Six of these per machine, 72 a year, carry the planting beaks of a vegetable transplanter. From the axis of a 36 mm diameter hub at its front, the arm takes a link's 10 mm shoulder screw at 135 mm and ends on the front face of a 60 mm square beak tube, which leans by 4° and crosses the arm's centre line about 462 mm away; the link's eye runs 19.5 mm from the hub's inner end, and the arm must pass inside it. The beak's tip, 512 mm behind the hub and 285 mm below it, meets up to 211 N upward and 125 N sideways, in wet soil.

The sideways force sets the thickness. Beside the hub, 125 N on about 494 mm gives 62 N m across the plate. At 12 mm thick and about 25 mm deep, that is roughly 104 MPa. The tip hangs 285 mm lower, so the same force twists the arm with 36 N m; with that shear of about 40 MPa, the combined stress is about 125 MPa. The upward force is easier: at the link's hole, 211 N x 377 mm = 80 N m on a plate 30 mm deep gives 46 MPa.

So I laser-cut a flat arm from 12 mm stainless 304. It is 30 mm deep at the link's hole, narrows toward the rear where the bending fades, and widens again to 38 mm for a longer weld on the beak tube. A large radius eases that change.

The front is cut to an 18 mm radius and saddles the hub for welding. The end is cut at the tube's 4°, so the arm itself sets the beak's lean. The 10 mm hole is reamed for the shoulder screw. Edges are broken by 0.3 mm.

CAD program (CadQuery, mm):

```python
"""Planting arm. It starts on its hub, and its far end lies on the beak tube's front face."""

import math
import cadquery as cq

ARM_PIN = 135
ARM_T = 12
ARM_HUB_D = 36
EYE_BORE = 10
BEAK_AT, BEAK_TILT = (500, -115), 4
BEAK_TUBE = 60
EDGE_BREAK = 0.3


def polar(r, angle, about=(0, 0)):
    return about[0] + r * math.cos(math.radians(angle)), about[1] + r * math.sin(math.radians(angle))


def turned_by(point, angle, about):
    return polar(point[1], angle + 90, polar(point[0], angle, about))


def face(z):
    return turned_by((-BEAK_TUBE / 2, z), BEAK_TILT, BEAK_AT)


hub = cq.Workplane("XY").circle(ARM_HUB_D / 2).extrude(ARM_T)
eye = cq.Workplane("XY").center(ARM_PIN, 0).circle(EYE_BORE / 2).extrude(ARM_T)

result = (
    cq.Workplane("XY")
    .polyline([(0, -12), (ARM_PIN, -15), (400, -10), face(98), face(136), (400, 10), (ARM_PIN, 15), (0, 12)])
    .close()
    .extrude(ARM_T)
    .edges(cq.selectors.BoxSelector((399, -11, 0), (401, 11, ARM_T)))
    .fillet(100)
    .cut(hub)
    # the outline is chamfered on both sides, the eye stays sharp
    .faces("|Z")
    .edges()
    .chamfer(EDGE_BREAK)
    .cut(eye)
)
```
